- Gives a plain steel tube a threaded end, so that a conveyor's side rail can be screwed to it.
- Tube: 25 mm outside, 20 mm bore, end face square. The rail's web must stand 3 mm from that face.
- Screw: M12 × 20, on the tube's axis, through a 1 mm washer and the 3 mm web, tightened to 35 N m. The web's hole is 12.2 mm.
- The part must not turn in the tube while the screw is tightened, nor slide in under load.
- Nothing may stand outside the tube's diameter, since rollers turn close by.
- 1800 a year; dry indoor air.

A round part with a thread at this number is bar work: turned from free-cutting 11SMnPb30, which taps cleanly, then zinc plated.

The collar is 25 mm across and 3 mm thick. It fills the gap between tube and web, and stops the plug from sliding in. The screw pulls about 35/(0.2 × 0.012) = 14.6 kN. On the flat ring left between the chamfers, 13 to 23 mm across, that is 52 MPa on the web.

The shank is 19 mm long and knurled to bite into the 20 mm bore, which holds it against the tightening torque. A 1 mm chamfer starts it in the tube.

After washer and web, 16 mm of screw remains. The M12 thread runs right through the 22 mm plug, so the screw cannot bottom. Both mouths have a 0.5 mm lead-in.

CAD program (FreeCAD, mm):

```python
"""Tie plug. The threaded end of a tie; its collar bears on the web at z = 0."""

import FreeCAD as App
import Part
from FreeCAD import Vector

PRESS = 0.08  # on the diameter, before knurling
LEAD_IN = 0.5
TIE_D = 25
TIE_WALL = 2.5
TIE_BORE = TIE_D - 2 * TIE_WALL
PLUG_COLLAR = 3
PLUG_SHANK_L = 19
PLUG_SHANK_D = TIE_BORE + PRESS  # the knurl, drawn plain, stands about 0.4 larger
PLUG_CHAMFER = 1
PLUG_THREAD_D = 12  # ISO 261 M12, tapped through

collar = Part.makeCylinder(TIE_D / 2, PLUG_COLLAR)
shank = Part.makeCylinder(PLUG_SHANK_D / 2, PLUG_SHANK_L, Vector(0, 0, PLUG_COLLAR))
plug = collar.fuse(shank).removeSplitter()

rims = [e for e in plug.Edges if isinstance(e.Curve, Part.Circle)]
rims.sort(key=lambda e: e.Curve.Center.z)
plug = plug.makeChamfer(PLUG_CHAMFER, [rims[0], rims[-1]])

plug = plug.cut(Part.makeCylinder(PLUG_THREAD_D / 2, PLUG_COLLAR + PLUG_SHANK_L))
mouths = [
    e
    for e in plug.Edges
    if isinstance(e.Curve, Part.Circle) and abs(e.Curve.Radius - PLUG_THREAD_D / 2) < 1e-4
]
plug = plug.makeChamfer(LEAD_IN, mouths)

result = plug
Part.show(result)
```
